- Joins two crossed plates of hand pliers that cut fine braid, so the plates may not part. 200,000 a year.
- Stack, from the post's head down:
  - curved spring washer, 9.8 mm outside, 6.2 mm bore, 0.2 mm thick, working at 0.23 mm high
  - upper plate, 2.2 mm, with a 6 mm round hole; it turns on the post
  - lower plate, 2.2 mm, with a 5 mm hole that has flats 4.2 mm apart
  - ISO 7089 M4 washer, 0.8 mm
  - ISO 4032 M4 nut, 3.2 mm, run down until the spring washer is flat, backed off 15° and held by primed thread lock
- The nut sets the joint and must not be worked loose by the plates' 20° swing.
- Plate thickness varies a little from batch to batch.
- Side load between the plates: 490 N with the jaws' tips biting, about 1,100 N with something hard at the cutter's near end.
- Wet, salty use; the head is in sight and under the fingers.

The nut, not the post, must decide how tightly the plates sit. So the 5.9 mm shoulder is 2.2 mm long: with the washer above the plate, it ends 0.23 mm short of the lower plate and never bottoms on it.

Below it comes a 4.9 mm key with flats 4.1 mm apart. It makes the post turn with the lower plate, so the swing cannot wind the nut off. The key's 0.1 mm of play still lets the post rock a little, and the spring washer loads the nut with only 9 N, so the nut needs its thread lock to stay where it is set. A cone under the key leads it into its hole. The key section has about 17 mm², so even 1,100 N shears it at only about 65 MPa, and soft stainless 304 is ample.

The blank steps down from the head, through 5.9 and 4.9 mm to 3.5 mm, which suits cold heading from wire; rolling then raises the M4 thread on the thin end. The post is 9.1 mm long under the head, and the thread shows about 0.5 mm beyond the nut. The plain 10 mm head covers the spring washer and is chamfered by 0.6 mm for the fingers. It needs no driver slot, since the key holds the post while the nut is turned.

The model, in FreeCAD:

```python
"""Pivot post."""

import FreeCAD as App
import Part
from FreeCAD import Vector

PLATE = 2.2
PIVOT_D = 6  # the upper half turns on the post's shoulder
KEYWAY_D, KEYWAY_FLATS = 5, 4.2  # the lower half is keyed to the post, so that post and nut turn with it
HEAD_D, HEAD_H, HEAD_CHAMFER = 10, 2, 0.6
PIVOT_PLAY = 0.1  # of the shoulder and of the key
SHOULDER_L = PLATE  # ends short of the lower half, so the nut sets the blades' play
KEY_L, POST_L, TIP_CHAMFER = 1.7, 9.1, 0.3
THREAD_D, THREAD_PITCH = 4, 0.7  # ISO M4
THREAD_BLANK_D = THREAD_D - 0.65 * THREAD_PITCH
KEY_END = SHOULDER_L + KEY_L
NECK_Z = KEY_END + (KEYWAY_D - PIVOT_PLAY - THREAD_BLANK_D) / 2  # a cone leads the key into its hole
THREAD_Z = NECK_Z + THREAD_PITCH / 2


def circles(shape, radius):
    return [e for e in shape.Edges if isinstance(e.Curve, Part.Circle) and abs(e.Curve.Radius - radius) < 1e-6]


r, key, neck, thread = (PIVOT_D - PIVOT_PLAY) / 2, (KEYWAY_D - PIVOT_PLAY) / 2, THREAD_BLANK_D / 2, THREAD_D / 2
points = [(0, HEAD_H), (0, -POST_L), (thread - TIP_CHAMFER, -POST_L), (thread, TIP_CHAMFER - POST_L),
          (thread, -THREAD_Z), (neck, -THREAD_Z), (neck, -NECK_Z), (key, -KEY_END), (key, -SHOULDER_L),
          (r, -SHOULDER_L), (r, 0), (HEAD_D / 2, 0), (HEAD_D / 2, HEAD_H - HEAD_CHAMFER),
          (HEAD_D / 2 - HEAD_CHAMFER, HEAD_H)]
profile = Part.makePolygon([Vector(x, 0, z) for x, z in points + points[:1]])
post = Part.Face(profile).revolve(Vector(0, 0, 0), Vector(0, 0, 1), 360)
post = post.makeFillet(0.1, circles(post, r))
post = post.makeFillet(0.2, [e for e in circles(post, HEAD_D / 2) if abs(e.Curve.Center.z) < 1e-6])

flat_x = (KEYWAY_FLATS - PIVOT_PLAY) / 2
flats = [
    Part.makeBox(1, KEYWAY_D, NECK_Z - SHOULDER_L, Vector(x, -KEYWAY_D / 2, -NECK_Z))
    for x in (-flat_x - 1, flat_x)
]

result = post.cut(flats).removeSplitter()
Part.show(result)
```
